Accessories plug into a row of sockets at the back of the dispenser's deck. This part is the housing behind their front plate.

Datum: deck top, machine middle, y backward.
- Front plate: 442 × 39 mm, upper corners R6, back face at y = 217. It stands on the deck.
- Sockets, 20 mm above the deck: six of 16 mm from x = −189 at 67.5 pitch, and one of 20 mm at x = 196. Their nuts are up to 27 mm across corners. Sockets and wiring need 30 mm behind the plate.
- Deck: 4.5 mm holes at (±216, 226) and (±216, 246). A cable rises at (−208, 240) through a bush 6.6 mm across and 4 mm high.

Plugs are pushed and pulled by hand, about 50 N each. Spilled paste must not get in from above or behind. One per machine, 100 a year.

Plug forces go straight into this housing, and paste must stay out, so I want a box with no seams. It is milled from 6061-T6 bar and anodised, with the plate's outline and a depth of 37 mm.

One room, 34 mm deep and open to the front, serves all seven sockets, so their wires run from one to the next. The top, back and floor are 3 mm thick.

The end walls are 9.5 mm thick because they take the M4 threads from the deck, two at each end and 9.5 mm deep.

The front plate needs support between sockets. Six bosses, 10 mm wide, hang from the room's ceiling with M3 threads. Five lie midway between the 16 mm sockets and one lies beside the large one, so all clear the nuts.

A 7 mm hole in the foot receives the cable bush. It is drilled 7.5 mm deep, through the floor and into the corner of the room.

CAD program (FreeCAD, mm):

```python
"""Port bar. z = 0 is the bench under the machine; the deck's top is at z = 114."""

import FreeCAD as App
import Part
from FreeCAD import Vector

BACK = Vector(0, 1, 0)
FRONT = Vector(0, -1, 0)
DOWN = Vector(0, 0, -1)


def both(half, middle=0):
    return middle - half, middle + half


def row(first, pitch, count):
    return [first + pitch * k for k in range(count)]


PITCH = {2: 0.4, 3: 0.5, 4: 0.7, 5: 0.8, 6: 1, 10: 1}
PLATE_T = 8
WALL_H = 80
FOOT_H = 18
FLOOR_Z = FOOT_H + PLATE_T
WALL_TOP = FLOOR_Z + WALL_H
DECK_Z = WALL_TOP + PLATE_T
BAR_L, BAR_Y, BAR_H, BAR_R, BAR_FACE_T = 442, (214, 254), 39, 6, 3
PORT_Z, PORT_PITCH = DECK_Z + 20, 67.5
PORTS = {16: row(-189, PORT_PITCH, 6), 20: [196]}
BAR_FACE_SCREWS = [
    Vector(x, BAR_Y[0] + BAR_FACE_T, PORT_Z + 12)
    for x in row(PORTS[16][0] + PORT_PITCH / 2, PORT_PITCH, 5) + [171]
]
BAR_SCREWS = [Vector(x, y, DECK_Z) for x in both(216) for y in (226, 246)]
DOCK_HOLE = (-208, 240)


def prism(span, corners):
    """A right-angled polygon drawn in x and z and extruded over span in y; a corner's third number is its radius."""
    points = [Vector(c[0], span[0], c[1]) for c in corners]
    count = len(points)
    bends = []
    for k, corner in enumerate(points):
        radius = corners[k][2] if len(corners[k]) == 3 else 0
        if not radius:
            bends.append((corner, None, corner))
            continue
        before, after = points[k - 1], points[(k + 1) % count]
        start = corner + (before - corner).normalize() * radius
        end = corner + (after - corner).normalize() * radius
        circle = Part.Circle(start + end - corner, FRONT, radius)
        circle.XAxis = Vector(1, 0, 0)
        a, b = circle.parameter(start), circle.parameter(end)
        if (corner - before).cross(after - corner).dot(FRONT) < 0:
            a, b = b, a
        bends.append((start, Part.ArcOfCircle(circle, a, b).toShape(), end))

    edges = []
    for k, (start, arc, end) in enumerate(bends):
        if arc:
            edges.append(arc)
        edges.append(Part.LineSegment(end, bends[(k + 1) % count][0]).toShape())
    return Part.Face(Part.Wire(edges)).extrude(BACK * (span[1] - span[0]))


def hole(shape, points, way, d, depth):
    """Holes into a face that looks along way."""
    return shape.cut([Part.makeCylinder(d / 2, depth, p - way * depth, way) for p in points])


def tapped(shape, points, way, m, depth):
    """A blind thread, drilled two pitches deeper."""
    shape = hole(shape, points, way, m, depth)
    return hole(shape, points, way, m - PITCH[m], depth + 2 * PITCH[m])


def bar_outline(span):
    top = DECK_Z + BAR_H
    return prism(span, [(-BAR_L / 2, DECK_Z), (BAR_L / 2, DECK_Z), (BAR_L / 2, top, BAR_R), (-BAR_L / 2, top, BAR_R)])


face, low, high = BAR_Y[0] + BAR_FACE_T, DECK_Z + 3, DECK_Z + BAR_H - 3
part = bar_outline((face, BAR_Y[1]))
room = [(-211.5, low, 4.5), (211.5, low, 4.5), (211.5, high, 4.5)]  # one room for all sockets, with a boss for each screw
for x, _, z in BAR_FACE_SCREWS[::-1]:
    room += [(x + 5, high, 4.5), (x + 5, z - 5, 4), (x - 5, z - 5, 4), (x - 5, high, 4.5)]
part = part.cut(prism((face, BAR_Y[1] - 3), room + [(-211.5, high, 4.5)]))
part = tapped(part, BAR_FACE_SCREWS, FRONT, 3, 6.5)
part = tapped(part, BAR_SCREWS, DOWN, 4, 9.5)
part = hole(part, [Vector(*DOCK_HOLE, DECK_Z)], DOWN, 7, 7.5)

result = part
Part.show(result)
```
